The owner changes propellers by hand, and this is the nut that holds each one. Measure from the top of the propeller's hub, z = 0.

The hub is 15.6 mm across. The steel rotor shaft stands 6 mm out of it with an M3 thread. Round the shaft, in a recess in the hub, lies a rubber ring of 4 mm bore and 1.5 mm cord; it stands 0.35 mm proud and must be squeezed so that the nut cannot shake loose. A separate pin turns the propeller, so your part takes no drive torque, only the clamping force of a finger-tight thread and 2.5 N of lift.

It spins at up to 5,200 rpm, so it must be balanced. It is refitted many times, often with cold fingers, and lands in grass. It also catches the eye in the brand's pictures. 200,000 are needed yearly.

Fingers need grip without wings that would upset the balance. I take a rounded cone, 15.6 mm across to match the hub and 11 mm high, with three equal hollows of 25 mm radius spaced evenly round it.

It is moulded in a plating grade of ABS and chromed, which gives the bright look at little weight. Bare ABS would wear out as a thread after many refits, so a 3.92 mm hole, 5 mm deep, takes a pressed-in M3 brass insert 4 mm long. The hole narrows and runs on to 9 mm, which leaves room for the shaft's end.

A solid cone would sink as it cooled. A ring-shaped room up to 9 mm deep therefore separates the outer wall, about 1.2 to 1.7 mm thick, from a central boss 6.8 mm across at its face. That face presses on the rubber ring. The rim seats on the hub. All the coring opens downward, so the mould is a simple two-part one.

The room also sets the cone's height. A slimmer cone, 17 mm high over a room 8 mm deep, would be up to 3.9 mm thick above it, over twice its outer wall, and chrome would show the sink there. At 11 mm the top is rounded closely over the room, whose roof slopes up from 8 to 9 mm beneath it and leaves about 1.5 mm of plastic. No spot is thicker than about 2.4 mm, where the boss meets the top, and the shaft's end, at 6 mm, still has 3 mm to spare.

The model, in build123d:

```python
"""Spinner."""

import functools
import math
from build123d import *

HUB_D = 15.6
SPINNER_HIGH = 11
SPINNER_BOSS = 7.2
INSERT_HOLE = 3.92
INSERT_LONG = 4
GRIPS, GRIP_AT, GRIP_LEAN, GRIP_R = 3, (6.5, 4.8), 13, 25  # the spinner's finger hollows


def spinner_room():
    """The ring-shaped room round the spinner's boss, and the hole for its insert"""
    with BuildPart() as room:
        with BuildSketch(Plane.XZ):
            Polygon((SPINNER_BOSS / 2 - 0.2, 0), (6.5, 0), (4.5, 8), (SPINNER_BOSS / 2 - 0.1, 9), align=None)  # its roof slopes with the cone's top
            Polygon((0, 0), (INSERT_HOLE / 2, 0), (INSERT_HOLE / 2, INSERT_LONG + 1), (1.65, INSERT_LONG + 1), (1.5, 9), (0, 9), align=None)
        revolve()
    return room.solids()


@functools.cache
def make_spinner():
    with BuildPart() as spinner:
        with BuildSketch(Plane.XZ):
            with BuildLine():
                Polyline((0, SPINNER_HIGH), (0, 0), (HUB_D / 2, 0))
                Bezier((HUB_D / 2, 0), (7.25, 4.5), (6.4, 10.6), (4.4, SPINNER_HIGH), (0, SPINNER_HIGH))
            make_face()
        revolve()
        with Locations((0, 0, GRIP_AT[1] + GRIP_R * math.sin(math.radians(GRIP_LEAN)))), PolarLocations(GRIP_AT[0] + GRIP_R * math.cos(math.radians(GRIP_LEAN)), GRIPS, 60):
            Sphere(GRIP_R, mode=Mode.SUBTRACT)
        add(spinner_room(), mode=Mode.SUBTRACT)
    return spinner.part


result = make_spinner()
```
